The front of a robot vacuum rests on one caster, and this fork holds its roller. Datum: the swivel axis, with z = 0 on the floor and y positive forward.

It swivels freely on a fixed 4 mm steel stem, whose 6.8 mm head has its upper face at z = 23.4. The round socket in the chassis has its roof at z = 30. Its radius is 18.2 mm there and 18.5 mm at its mouth, z = 10.

The roller is 22 mm across and 14 mm wide, and trails 6 mm behind the swivel axis on a 2 × 20 mm steel pin. A sensor in the roof looks down at the roller, at x = ±4.5, y = −11, whenever the fork trails straight.

The load is about 4.4 N, with knocks from sills. Hair and grit are constant, and there is no lubrication. We'll need 60,000 a year.

A dry swivel on steel and on the chassis's plastic calls for a slippery material, so the fork is moulded in acetal.

An 8 mm hub stands 1 mm above the top disc and alone bears on the socket's roof. Its small radius keeps the turning friction low. Its 4.2 mm bore runs on the stem and takes the tilting moment of the trailing roller, 4.4 N × 6 mm = 26 N·mm. Its lower end leaves 0.2 mm above the stem's head.

The disc is 35 mm across and 2 mm thick. A skirt at its edge goes down to z = 24 and leaves a gap of about 0.8 mm to the socket, which makes it harder for hair to reach the stem.

Two cheeks, 2.6 mm thick at the disc, narrow downward by 0.6° on each face. At the pin they are about 2.3 mm thick and stand about 0.6 mm off the roller's sides. Their 1.94 mm holes grip the pin, and side pins in the mould form them. A 13 × 5 mm window in the disc gives the sensor its view.

The model, in FreeCAD:

```python
"""Caster fork."""

import math
import FreeCAD as App
import Part
from FreeCAD import Vector

SIDES = (1, -1)  # right, left
WALL = 2
RIB_DRAFT = 0.6
PRESS = 0.06
RUN = 0.1
PIN_D = 2
TRAIL = 6
CASTER_R = 11
CASTER_W = 14
SOCKET_ROOF = 30
STEM_D = 4
STEM_Z = (23.4, 49.5)
CASTER_EYE = 11


def lean(height, draft):
    return height * math.tan(math.radians(draft))


def section_face(points):
    """A face in the XZ plane through (x, z) points."""
    ring = [Vector(x, 0, z) for x, z in points]
    return Part.Face(Part.makePolygon(ring + ring[:1]))


def turned(section):
    """Revolves a section of (radius, height) points about the Z axis."""
    return section_face(section).revolve(Vector(0, 0, 0), Vector(0, 0, 1), 360)


def bore(d, mouth, end, lead=0.3):
    """A hole with a lead-in chamfer at the mouth."""
    way = math.copysign(lead, end - mouth)
    return turned([(0, mouth), (d / 2 + lead, mouth), (d / 2, mouth + way), (d / 2, end), (0, end)])


top, cheek = SOCKET_ROOF - 1, CASTER_W / 2 + 0.4

# side view of the cheeks
a = Vector(-12, -12, top)
b = Vector(-12, -TRAIL - 4, CASTER_R)
c = Vector(-12, -TRAIL, CASTER_R - 4)
d = Vector(-12, -TRAIL + 3.5, CASTER_R - 2)
e = Vector(-12, 11, top)
outline = Part.Wire([
    Part.LineSegment(a, b).toShape(),
    Part.Arc(b, c, d).toShape(),
    Part.LineSegment(d, e).toShape(),
    Part.LineSegment(e, a).toShape(),
])
profile = Part.Face(outline).extrude(Vector(24, 0, 0))

cheeks = []
for s in SIDES:
    z0, z1 = top - WALL, 6
    inset = lean(z0 - z1, RIB_DRAFT)
    slab = section_face([
        (s * cheek, z0),
        (s * (cheek + 2.6), z0),
        (s * (cheek + 2.6 - inset), z1),
        (s * (cheek + inset), z1),
    ])
    slab.translate(Vector(0, -14, 0))
    cheeks.append(slab.extrude(Vector(0, 28, 0)).common(profile))

cap = turned([
    (0, SOCKET_ROOF), (3.9, SOCKET_ROOF), (4, top), (16.6, top), (17.4, top - 0.8), (17.5, top - 5),
    (15.9, top - 5), (15.8, top - WALL), (4.1, top - WALL), (4, STEM_Z[0] + 0.2), (0, STEM_Z[0] + 0.2),
])
part = cap.multiFuse(cheeks).removeSplitter()

part = part.cut(bore(STEM_D + 2 * RUN, STEM_Z[0] + 0.2, SOCKET_ROOF))

slot = Part.makeBox(13, 5, WALL, Vector(-13 / 2, -CASTER_EYE - 5 / 2, top - WALL))
slot = slot.makeFillet(1, [edge for edge in slot.Edges if edge.BoundBox.ZLength > WALL / 2])
part = part.cut(slot)

pin = Part.makeCylinder((PIN_D - PRESS) / 2, 24, Vector(-12, -TRAIL, CASTER_R), Vector(1, 0, 0))
part = part.cut(pin)

result = part.removeSplitter()
Part.show(result)
```
